The upper cover of a spraying drone's body keeps spray, wash water and sun off the flight electronics. Heights are from the plane of the arms' axes, and the nose points to -Y. Below, it meets a tub with an octagonal rim at height 0 through (±131, ±88) and (±48, ±137), on a foam strip 1.5 mm thick; the tub's lip stands 2.3 mm inside that outline and 2 mm high. Six 36 mm arms leave at 60 degree steps from the X axis, through rubber-sleeved ports of 38.4 mm shared by both shells. Four M4 screws come up through the tub's posts at (±119, ±43); the posts end at 23 mm and the screws at 31. The electronics fill 148 x 168 mm up to 60 mm high. A camera 57 x 15 mm looks out of the nose at a height of 60, its 88 x 27 mm face plate stuck on round the window from outside with sealing tape, and a stick-on membrane of 42 x 17 mm lets the body breathe. Satellite antennas at either side top out at 111 mm and must see over the cover. 1,000 a year.

A closed, rounded shell with posts and windows, 1,000 times a year, suits injection moulding. I use white ABS with a 2 mm wall; white takes up less of the sun's heat.

The skirt rises 41 mm with 3 degrees of draft, and the dome closes over it to a crown at 96 mm. That clears the electronics and stays 15 mm under the antennas' tops. The shell starts at 1 mm, which squeezes the foam strip, and its wall passes about 0.1 mm outside the tub's lip.

The upper half of each arm's port is cut into the skirt, so the cover lifts straight off without touching the arms.

Four posts come down from the edge of the dome to 23 mm, to meet the tub's. They take heat-set M4 inserts, so no screw pierces the top.

The 58 x 16 mm camera window faces forward and needs a slide in the mould. Six 2.8 x 10.8 mm slots under the membrane open upward and need none.

The model, in CadQuery:

```python
"""Canopy."""

from math import cos, radians, sin, tan
import cadquery as cq

ARMS = 6
DRAFT = 1
CORE_DRAFT = 0.55
INSERT_HOLE = {3: 4.08, 4: 5.08}  # mouths of the holes for heat-set inserts, by thread; the knurl is wider and melts its way in
BODY = (131, 88, 48, 137)
BODY_CORNER = 12
SHELL = 2
SKIRT_H, SKIRT_DRAFT = 41, 3
DOME = ((58, 114, 78, 43, 124), (69, 97, 71, 38, 109), (76, 72, 60, 30, 86), (79, 48, 44, 22, 62))
SPINE_TOP, SPINE_R, SPINE_Y = 96, 440, -10
TIER_TOP, TIER_R = 89, 480
NOSE_Y = -137.4
CAMERA_Z, CAMERA_WINDOW = 60, (58, 16)
VENT_Y = -110
VENT_SLOTS = (-15, -9, -3, 3, 9, 15)
PORT_D = 38.4
SEAM = 1
TOWERS = [(sx * 119, sy * 43) for sx in (1, -1) for sy in (1, -1)]
TOWER_TOP = 23


def slope(angle):
    return tan(radians(angle))


def inset(points, by):
    """An anticlockwise polygon with each side moved inward."""
    moved = []
    for before, here, after in zip([points[-1], *points], points, [*points[1:], points[0]]):
        a = (cq.Vector(*here) - cq.Vector(*before)).normalized()
        b = (cq.Vector(*after) - cq.Vector(*here)).normalized()
        shift = cq.Vector(-a.y - b.y, a.x + b.x) * (by / (1 + a.dot(b)))
        moved.append((here[0] + shift.x, here[1] + shift.y))
    return moved


def outline(points, z, r):
    wire = cq.Wire.makePolygon([cq.Vector(x, y, z) for x, y in points], close=True)
    return wire.fillet2D(r, wire.Vertices())


def drafted(points, z, end, r, draft=DRAFT):
    """A polygon at height z, drawn out to the end, and narrowing by the draft."""
    levels = [(level, abs(level - z) * slope(draft)) for level in sorted((z, end))]
    wires = [outline(inset(points, by), level, max(r - by, 0.5)) for level, by in levels]
    return cq.Workplane(obj=cq.Solid.makeLoft(wires, True))


def pad(x0, x1, y0, y1, z, end, **options):
    return drafted([(x0, y0), (x1, y0), (x1, y1), (x0, y1)], z, end, **options)


def cored(x, y, d, mouth, end):
    """A moulded hole; d is its size at the mouth."""
    z0, z1 = sorted((mouth, end))
    r0, r1 = [d / 2 - abs(z - mouth) * slope(CORE_DRAFT) for z in (z0, z1)]
    return cq.Workplane(obj=cq.Solid.makeCone(r0, r1, z1 - z0, cq.Vector(x, y, z0)))


def both(half):
    """A polygon from its right half, given from front to back."""
    return [*half, *[(-x, y) for x, y in reversed(half)]]


def octagon(side, corner, nose, tip):
    return both([(nose, -tip), (side, -corner), (side, corner), (nose, tip)])


def arched(half, top, radius, y):
    """A section given by its right half as (x, depth under the crown), swept fore and aft along an arc."""
    centre = top - radius
    return (
        cq.Workplane("XZ", origin=(0, y, centre))
        .polyline([(x, radius - depth) for x, depth in both(half)])
        .close()
        .revolve(50, (0, 0, 0), (1, 0, 0))
        .rotate((0, y, centre), (1, y, centre), -25)
    )


def canopy_form(t):
    """The canopy as a solid, t under its skin."""
    shoulder = inset(octagon(*BODY), SKIRT_H * slope(SKIRT_DRAFT))
    rows = [outline(inset(shoulder, t), SKIRT_H - 0.4 * t, BODY_CORNER - 2 - t)]
    for (z, *plan), lean in zip(DOME, (50, 65, 78, 85)):
        rows.append(outline(inset(octagon(*plan), t * cos(radians(lean))), z - t * sin(radians(lean)), BODY_CORNER - 2 - t))
    skirt = cq.Solid.makeLoft([outline(inset(octagon(*BODY), t), -t, BODY_CORNER - t), rows[0]], True)
    dome = cq.Solid.makeLoft(rows)

    tier = arched([(90, 50), (90, 6 + t), (20, t)], TIER_TOP, TIER_R, -5)
    tier = tier.intersect(drafted(inset(octagon(81, 71, 34, 114), 1.25 * t), 60, 92, r=26, draft=36))

    spine = arched([(41 - t, 34), (39 - t, 8 + t / 2), (30 - t / 2, t)], SPINE_TOP, SPINE_R, SPINE_Y)
    spine = spine.intersect(
        rib_across([(-128 + t, 50), (120 - 2 * t, 50), (120 - 2 * t, 58), (45 - 2 * t, 102), (-126 + t, 102)])
    )

    nose = inset(both([(48.5, NOSE_Y), (48.5, -120), (30, -78)]), t)
    nose = drafted(nose, -t, 92, r=7 - t, draft=SKIRT_DRAFT).intersect(
        arched([(60, 130), (60, t)], SPINE_TOP - 1, SPINE_R, SPINE_Y)
    )
    return cq.Workplane(obj=skirt).union(dome).union(tier).union(spine).union(nose)


def rib_across(points):
    """A profile of (y, z), right through the body."""
    return cq.Workplane("YZ", origin=(-200, 0, 0)).polyline(points).close().extrude(400)


def camera_window(y0, y1):
    width, height = CAMERA_WINDOW
    window = pad(-width / 2, width / 2, CAMERA_Z - height / 2, CAMERA_Z + height / 2, -y1, -y0, r=3, draft=-DRAFT)
    return window.rotate((0, 0, 0), (1, 0, 0), 90)


canopy = (
    canopy_form(0)
    .cut(canopy_form(SHELL))
    .cut(cq.Workplane("XY", origin=(0, 0, -1)).rect(400, 400).extrude(SEAM + 1))
)

tower_limit = canopy_form(SHELL / 2)
for x, y in TOWERS:
    canopy = canopy.union(cored(x, y, 10.8, 56, TOWER_TOP).intersect(tower_limit))
    canopy = canopy.cut(cored(x, y, INSERT_HOLE[4], TOWER_TOP, 47))

root_port = cq.Workplane("YZ", origin=(110, 0, 0)).circle(PORT_D / 2).extrude(50)
for k in range(ARMS):
    canopy = canopy.cut(root_port.rotate((0, 0, 0), (0, 0, 1), 60 * k))

canopy = canopy.cut(camera_window(NOSE_Y - 20, NOSE_Y + 8))
for x in VENT_SLOTS:
    canopy = canopy.cut(pad(x - 1.5, x + 1.5, VENT_Y - 5.5, VENT_Y + 5.5, 90, 76, r=1))

result = canopy
```
